Inside the root of a taphole drill's boom, a shelf must hold the guide of a locking pin. Take the hinge axis as datum, and the top of the guide's 125 mm foot as height zero. The guide's 100 mm neck rises from there, 118 mm from the hinge. A cross wall stands 306 mm from the hinge. From its ends, 210.5 mm to either side, the boom's cheeks run in toward the hinge at 18.5°. A fixed 76.2 mm pin stands on the datum and must stay clear, and a stop passes 55 mm above height zero. Drilling loads the locking pin with 104 kN across the boom, 79 mm above height zero. Ten shelves a year are built into closed, painted booms.

The shelf carries 104 kN sideways, and also a tilt, because the force acts above it. I use 50.8 mm S355 plate, cut by flame, which suits this thickness and leaves an edge fit for welding. Its middle lies 54 mm below the force, so the tilt is 5.6 kNm. Where the shelf leaves the cheeks it is 364 mm wide, and the tilt twists it there with about 20 MPa. Its top stays 4 mm under the passing stop.

The rear edge spans the full 421 mm at the cross wall. The sides follow the cheeks for 90 mm, so welds on three sides take the load. From there the plate narrows to a nose with 40 mm radii. The nose ends 45.5 mm from the hinge axis, 7 mm clear of the pin, and leaves 22 mm of plate before the hole.

The hole is 100.2 mm, a slip fit that places the guide for welding. A flame can't hold that fit in plate this thick, so it cuts the hole about 6 mm small, and the hole is then bored to size.

The model, in build123d:

```python
"""Lock shelf."""

import math
from functools import cache
from build123d import *

T10 = 9.53
T51 = 50.8
WELD_GAP = 0.1
BOOM_W = 421
ROOT_X = 306
HUB_D = 224


def cheek_line(run):
    """Angle and length of a fork's cheek, which leaves the box `run` from a hub and blends into it."""
    far, inner = math.hypot(run, BOOM_W / 2), HUB_D / 2 - T10
    return (math.degrees(math.atan2(BOOM_W / 2, run) - math.asin(inner / far)),
            math.sqrt(far ** 2 - inner ** 2) - math.sqrt((HUB_D / 2) ** 2 - inner ** 2) - WELD_GAP)


def polar(r, angle, x=0, y=0):
    return x + r * math.cos(math.radians(angle)), y + r * math.sin(math.radians(angle))


ROOT_ANGLE, ROOT_CHEEK_L = cheek_line(ROOT_X)
LOCK_R = 118
LOCK_NECK_D = 100
LOCK_FOOT_D = 125


def outline(*corners):
    """A sketch through corners (x, y), or (x, y, radius)."""
    face = Face(Wire.make_polygon([c[:2] for c in corners]))
    face = face if face.normal_at().Z > 0 else Face(Wire.make_polygon([c[:2] for c in corners[::-1]]))
    for radius in {c[2] for c in corners if len(c) > 2}:
        spots = [Vector(c[:2]) for c in corners if c[2:] == (radius,)]
        face = face.fillet_2d(radius, [v for v in face.vertices() if any((Vector(v) - s).length < 1e-5 for s in spots)])
    return face


def holes(d, spots):
    with Locations(*spots):
        Hole(d / 2)


@cache
def make_lock_shelf():
    nose = LOCK_FOOT_D / 2 + 10
    far = [(ROOT_X, BOOM_W / 2), polar(90, 180 + ROOT_ANGLE, ROOT_X, BOOM_W / 2), (LOCK_R - nose, 50, 40)]
    with BuildPart() as p:
        extrude(outline(*far, *[(c[0], -c[1], *c[2:]) for c in far[::-1]]), T51)
        holes(LOCK_NECK_D + 2 * WELD_GAP, [(LOCK_R, 0)])
    return p.part


result = make_lock_shelf()
```
